- Job: the cloth behind the thumb of a powered training glove. It ties the thumb's air-driven bender to the back of the hand.
- Datum: centre of the thumb's last stiff seat on the hand; y towards the thumb's tip.
- On top: that seat, 21 mm wide, with tack holes at (±4, 0). Behind it a stiff plastic channel ends in a heel 16 mm wide, at y = −40.85, with tack holes at (±4, −23.5) and (±4, −38.85).
- Ahead: the cloth runs on into the thumb's back, 22 mm wide, at y = 8.5.
- Left: the glove's back panel is sewn along x = −12. The right side and the wrist end are free.
- Load: 17.5 N along y. The channel carries it behind y = 0. Ahead of that the cloth must stretch as the thumb closes, about 6 mm in 17.
- Worn on skin, indoors. 30,000 a year.

The panel has to be soft on the hand and stretch ahead of the seat, yet hold stitches. Jersey-faced neoprene 2 mm thick does that. At 24 mm wide it has 48 mm² of section, so 17.5 N is 0.36 MPa if the cloth takes it all, enough to stretch this neoprene well past the 6 mm in 17 that the thumb asks for.

The width puts the left edge on the seam at x = −12 and leaves 1.5 mm of cloth beside the 21 mm seat. In length it runs from y = 8.5 back to the end of the heel at −40.85, 49.35 mm, so every tack has cloth under it.

It is flat and a steel-rule die cuts it in one stroke, in one piece with the thumb's back. The free corner at the wrist is rounded R 3 so that it doesn't curl up or catch. The other corners end in seams or run on into cloth, and stay square.

The part in OpenSCAD (millimetres):

```openscad
// Thumb panel.

$fn = 96;

CLOTH = 2;  // wetsuit neoprene faced with stretch jersey: 0.3 MPa at 60 %
LINK = 17;  // seat to seat where a digit bends
STRAIGHT_LINK = 23;  // seat to seat on the back of the hand
NECK_L = 7.5;
SEAT_PLAY = 0.3;
SEAT_WALL = 1.2;
HEEL_L = 4;
BLOCK_L = 16;
BLOCK_GAP = 0.25;  // between a block and the first fold
INLET_BLOCK_Y = NECK_L / 2 - STRAIGHT_LINK - BLOCK_GAP - BLOCK_L / 2;
THUMB_PANEL_W = 24;
CORNER_R = 3;
BLOCK_SEAT_END = (BLOCK_L + SEAT_PLAY) / 2 + SEAT_WALL;
THUMB_HEEL_Y = INLET_BLOCK_Y - BLOCK_SEAT_END - HEEL_L;

module flat_cloth(thickness = CLOTH) {
    translate([0, 0, -thickness])
        linear_extrude(thickness)
            children();
}

module cut() {
    hull() {
        polygon([
            [-THUMB_PANEL_W / 2, THUMB_HEEL_Y],
            [THUMB_PANEL_W / 2, LINK / 2],
            [-THUMB_PANEL_W / 2, LINK / 2]
        ]);
        translate([THUMB_PANEL_W / 2 - CORNER_R, THUMB_HEEL_Y + CORNER_R])
            circle(CORNER_R);
    }
}

flat_cloth() cut();
```
